- The outward half of a right-hand mecanum wheel, 60 mm across, for an indoor robot car.
- Datum: wheel centre; z along the axle, outward.
- Nine steel pins, 2 x 28 mm, cross z 0 at radius 24.3, every 40 degrees, at 45 degrees to the axle. They already stand gripped in the inner half; this part receives their outer ends.
- Rollers on the pins: 11.4 mm at the waist, 8.9 at the ends, 23.6 long with their cores. Their treads are at least 29.9 from the axle.
- Inner half: bosses meet at z -2. Five 2.2 mm tapping screws at radius 14, one at a pin's angle, reach z 3.8. Opposite it, a 2 mm dowel at radius 10 is 4.5 long. A sleeve of 16.65 inner radius reaches z 7.5.
- A hexagonal coupling, 6.7 across flats at z -2, ends at z 1.
- Hub cap: 6.4 mm spigot down to z 5.6; rim 29.6 across, up to z 12.6.
- Hub screw: 2.2 mm tapping screw on the axle, through the cap, this part and the coupling into the gearmotor's shaft. It presses the cap's spigot on this part and so holds the wheel on the coupling.
- Load: 7.4 N on one roller.
- 40,000 a year.

Slanted pins usually mean slanted cores. Here every roller pocket and pin seat is open toward the inner half, so an ordinary two-part mould draws straight. ABS is stiff, takes tapping screws and keeps a clean outside face.

The seats are 2.1 mm wide for 2 mm pins. The pins are already held at their other ends, so this half needs play, and its mouths flare to catch nine pins at once. About 2 mm of each pin lies in its seat: 7.4 N on 4 mm² is under 2 MPa.

The lobes between the rollers stop at 28.8 mm radius, 1.1 short of the treads, so that they stay off the floor when a roller sags. They are hollow behind and have an extra pocket each, against sink marks. The hub floor is 1.5 mm thick and the cup wall 1.6 mm. The screw pilots, 1.7 mm wide at the bottom, end 0.7 beyond the screws' tips, so that the screws pull the joint shut before they bottom.

CAD program (CadQuery, mm):

```python
"""Outer half right."""

from math import cos, radians, sin, tan
import cadquery as cq

DRAFT, PIN_DRAFT = 0.7, 0.55  # degrees, on moulded walls, and in cored holes
WHEEL_R = 30
PEG_PLAY = 0.1
PIN_END_PLAY = 0.4
WHEEL_HALF = 15.5
ROLLERS, ROLLER_ANGLE = 9, 45
ROLLER_R, ROLLER_END_R, ROLLER_L, ROLLER_GAP = 5.7, 4.45, 23, 0.5
ROLLER_CIRCLE = WHEEL_R - ROLLER_R
ROLLER_PIN_D, ROLLER_PIN_L = 2, 28
PIN_SEAT_PLAY, PIN_FUNNEL = 0.1, 0.5  # the outer half slips over the pins; the flare of a seat's mouth
LOBE_R = WHEEL_R - 1.2  # 1.1 under the treads where two rollers hand over: a roller's play takes 0.3 of that, and its tread gives 0.2 under the rated load
LOBE_FACE = ((8.6, 24.3, LOBE_R, 7.5, 20, 42), (10.3, 24, 28.6, 8, 20, 40.5), (11.8, 23.4, 27.8, 9, 20.5, 39.5), (13, 22.5, 26.4, 10, 21.5, 39),
             (14, 21.4, 24, 11, 23, 39), (14.8, 20.2, 21, 12, 24.5, 40), (15.3, 19.1, 19.1, 12, 26, 42), (WHEEL_HALF, 18, 18, 12, 27, 43))
LOBE_BACK = ((4.6, 23.1, 26.5, 13, 25, 43.5), (5.6, 23.6, 27.7, 11, 23.5, 43), (7, 24, 28.5, 9, 21, 42.5), LOBE_FACE[0])
LOBE_RISE = ((0, 0.01), (0.27, 0.16), (0.44, 0.56), (0.66, 0.89))  # shares of the angle and of the height
LOBE_FALL = ((0, 1), (0.26, 0.87), (0.5, 0.53), (0.74, 0.19), (1, 0.03))
CREST_R = LOBE_FACE[-1][1]
WHEEL_WALL = 1.5
GROOVE_R, GROOVE_Z = 22, 11.2  # the hollow behind the lobes
LOBE_POCKET = (29.5, 2, 10.4)  # cores out a lobe: angle, radius, top
CAP_SEAT_R, CAP_FLOOR, CAP_MOUTH = 15, 5, 12.6
DRUM_R = 18
JOINT_Z = -2  # where the halves' bosses meet
WHEEL_SCREWS, WHEEL_SCREW_R, WHEEL_SCREW_L, WHEEL_SCREW_SEAT = 5, 14, 8, -4.2
TAPPER_D = 2.2
TAPPER_PILOT = 1.7
TAPPER_CLEAR = 2.6
DOWEL_X = -10
DOWEL_D = 2
HEX_AF = 6.85
HUB_D = 10.4
LEAD_IN = 0.3
CAP_Z = (5.6, 7, 11.4, 12.6, 13.6)
CAP_SPIGOT_D = 6.4


def polar(r, angle):
    return r * cos(radians(angle)), r * sin(radians(angle))


SCREW_PLACES = [polar(WHEEL_SCREW_R, k * 360 / WHEEL_SCREWS) for k in range(WHEEL_SCREWS)]


def turned(*points):
    """An outline of (radius, z), revolved about z."""
    return cq.Workplane("XZ").polyline(points).close().revolve()


def cored(d, z0, z1):
    """The room of a mould's pin: d across at z0, and wider by its draft toward its root at z1."""
    grown = d / 2 + abs(z1 - z0) * tan(radians(PIN_DRAFT))
    return turned((0, z0), (d / 2, z0), (grown, z1), (0, z1))


def lobed_section(z, root, tip, foot, peak, tail):
    pitch = 360 / ROLLERS
    lobe = [*((foot + a * (peak - foot), h) for a, h in LOBE_RISE), *((peak + a * (tail - peak), h) for a, h in LOBE_FALL), ((tail + foot + pitch) / 2, 0)]
    points = [cq.Vector(*polar(root + h * (tip - root), angle + k * pitch), z) for k in range(ROLLERS) for angle, h in lobe]
    return cq.Wire.assembleEdges([cq.Edge.makeSpline(points, periodic=True, parameters=list(range(len(points) + 1)))])


def lobed_body(rows):
    return cq.Solid.makeLoft([lobed_section(*row) for row in rows])


def barrel(waist, end, length):
    return (
        cq.Workplane("XZ")
        .moveTo(end, -length / 2)
        .threePointArc((waist, 0), (end, length / 2))
        .lineTo(0, length / 2)
        .lineTo(0, -length / 2)
        .close()
        .revolve()
    )


def seat_section(along, r, straight, length, flare):
    """Across a pin's seat: round behind the pin, straight beside it, and flared toward the way it comes in."""
    return (
        cq.Workplane("XY", origin=(0, 0, along))
        .moveTo(-r, 0)
        .threePointArc((0, -r), (r, 0))
        .lineTo(r, straight)
        .lineTo(r + flare, length)
        .threePointArc((0, length + r + flare), (-r - flare, length))
        .lineTo(-r, straight)
        .close()
        .val()
    )


def roller_room():
    """What one roller and its pin take out of a wheel half. All of it is open toward the other half, so that the mould draws straight."""
    def at(along, across):
        turn = radians(90 - ROLLER_ANGLE)
        return along * cos(turn) - across * sin(turn), along * sin(turn) + across * cos(turn)

    end, tip = ROLLER_L / 2 + ROLLER_GAP, (ROLLER_PIN_L + PIN_END_PLAY) / 2
    mouth, r = end - 0.2, (ROLLER_PIN_D + PIN_SEAT_PLAY) / 2
    place = cq.Location((ROLLER_CIRCLE, 0, 0), (1, 0, 0), -ROLLER_ANGLE)
    swept = barrel(ROLLER_R + ROLLER_GAP, ROLLER_END_R + ROLLER_GAP, 2 * end).rotate((0, 0, 0), (0, 0, 1), -90)
    seat = cq.Solid.makeLoft([seat_section(mouth, r, 0.6, tip - mouth, PIN_FUNNEL), seat_section(tip, r, 0.2, 0.35, 0.02)], True)
    pocket = cq.Solid.makeCone(LOBE_POCKET[1] + 0.25, LOBE_POCKET[1], LOBE_POCKET[2], cq.Vector(*polar(GROOVE_R, LOBE_POCKET[0]), 0))
    return (
        cq.Workplane("YZ", origin=(ROLLER_CIRCLE, 0, 0))
        .polyline([(0, 0), at(end, -end), at(end, 0)])
        .close()
        .extrude(ROLLER_R + 1, both=True)
        .union(swept.val().moved(place))
        .union(seat.moved(place))
        .union(pocket)
    )


def wheel_recess():
    """The recess in the half's face."""
    return (
        cq.Workplane("XZ")
        .moveTo(CREST_R - 0.2, WHEEL_HALF)
        .lineTo(0, WHEEL_HALF)
        .lineTo(0, CAP_FLOOR)
        .lineTo(CAP_SEAT_R - 0.15, CAP_FLOOR)
        .lineTo(CAP_SEAT_R, CAP_MOUTH)
        .radiusArc((CREST_R - 0.2, WHEEL_HALF), 3.6)
        .close()
        .revolve()
    )


def wheel_hollow():
    """The room behind the half's face, between its hub and its lobes."""
    floor = CAP_FLOOR - WHEEL_WALL
    roof = WHEEL_HALF - WHEEL_WALL
    wall = [(CAP_SEAT_R + WHEEL_WALL - 0.05, floor), (CAP_SEAT_R + WHEEL_WALL + 0.1, CAP_MOUTH)]
    return turned((0, 0), (0, floor), *wall, (DRUM_R + 0.6, roof - 0.2), (GROOVE_R - 1.6, roof - 1.1), (GROOVE_R, GROOVE_Z), (GROOVE_R + 0.3, 0))


def lobed_ring():
    ring = cq.Workplane(obj=lobed_body(LOBE_FACE)).union(lobed_body(LOBE_BACK))
    room = roller_room().val()
    rooms = [room.moved(cq.Location((0, 0, 0), (0, 0, 1), k * 360 / ROLLERS)) for k in range(ROLLERS)]
    return cq.Workplane(obj=ring.val().cut(*rooms).clean())


def outer_hub():
    """Floor, bosses and hub of the outer half."""
    floor = CAP_FLOOR - WHEEL_WALL
    hub = turned((0, floor), (CAP_SEAT_R + WHEEL_WALL - 0.05, floor), (CAP_SEAT_R + WHEEL_WALL - 0.03, CAP_FLOOR), (0, CAP_FLOOR))
    bosses = (
        cq.Workplane("XY", origin=(0, 0, floor))
        .circle(HUB_D / 2)
        .pushPoints(SCREW_PLACES)
        .circle(TAPPER_D + 0.1)
        .pushPoints([(DOWEL_X, 0)])
        .circle(DOWEL_D + 0.2)
        .extrude(JOINT_Z - floor, taper=DRAFT)
    )
    hub = hub.union(bosses)
    hub = hub.union(cq.Solid.makeCone(CAP_SPIGOT_D / 2 + 1.4, CAP_SPIGOT_D / 2 + 1.3, 1.6, cq.Vector(0, 0, CAP_FLOOR)))
    for x, y in SCREW_PLACES:
        hub = hub.union(cq.Solid.makeCone(TAPPER_D, TAPPER_D - 0.4, 0.8, cq.Vector(x, y, CAP_FLOOR)))

    hex_depth = floor - JOINT_Z + 1
    hex_grown = HEX_AF + 2 * hex_depth * tan(radians(DRAFT))
    hexagon = (
        cq.Workplane("XY", origin=(0, 0, floor))
        .polygon(6, HEX_AF / cos(radians(30)))
        .workplane(offset=-hex_depth)
        .polygon(6, hex_grown / cos(radians(30)))
        .loft(ruled=True)
    )
    return (
        hub
        .cut(cq.Workplane("XY", origin=(0, 0, CAP_Z[0])).circle(CAP_SPIGOT_D / 2 + 0.1).extrude(2))
        .cut(cq.Workplane("XY").circle(TAPPER_CLEAR / 2).extrude(WHEEL_HALF, both=True))
        .cut(hexagon)
        .cut(cored(DOWEL_D + PEG_PLAY, floor, JOINT_Z).translate((DOWEL_X, 0, 0)))
        .cut(cq.Workplane(obj=cq.Solid.makeCone(DOWEL_D / 2 + 0.1 + LEAD_IN, DOWEL_D / 2, LEAD_IN + 0.1, cq.Vector(DOWEL_X, 0, JOINT_Z))))
    )


def make_outer_half_right():
    floor = CAP_FLOOR - WHEEL_WALL
    half = (
        lobed_ring()
        .cut(wheel_hollow())
        .union(turned((0, floor), (CAP_SEAT_R + WHEEL_WALL - 0.05, floor), (CAP_SEAT_R + WHEEL_WALL + 0.1, CAP_MOUTH), (0, CAP_MOUTH)))
        .cut(wheel_recess())
        .cut(cq.Workplane("XY").circle(CAP_SEAT_R - 2).extrude(WHEEL_HALF, both=True))
        .union(outer_hub())
    )
    pilot = cored(TAPPER_PILOT, WHEEL_SCREW_SEAT + WHEEL_SCREW_L + 0.7, JOINT_Z)
    for x, y in SCREW_PLACES:
        half = half.cut(pilot.translate((x, y, 0)))
    return half


result = make_outer_half_right()
```
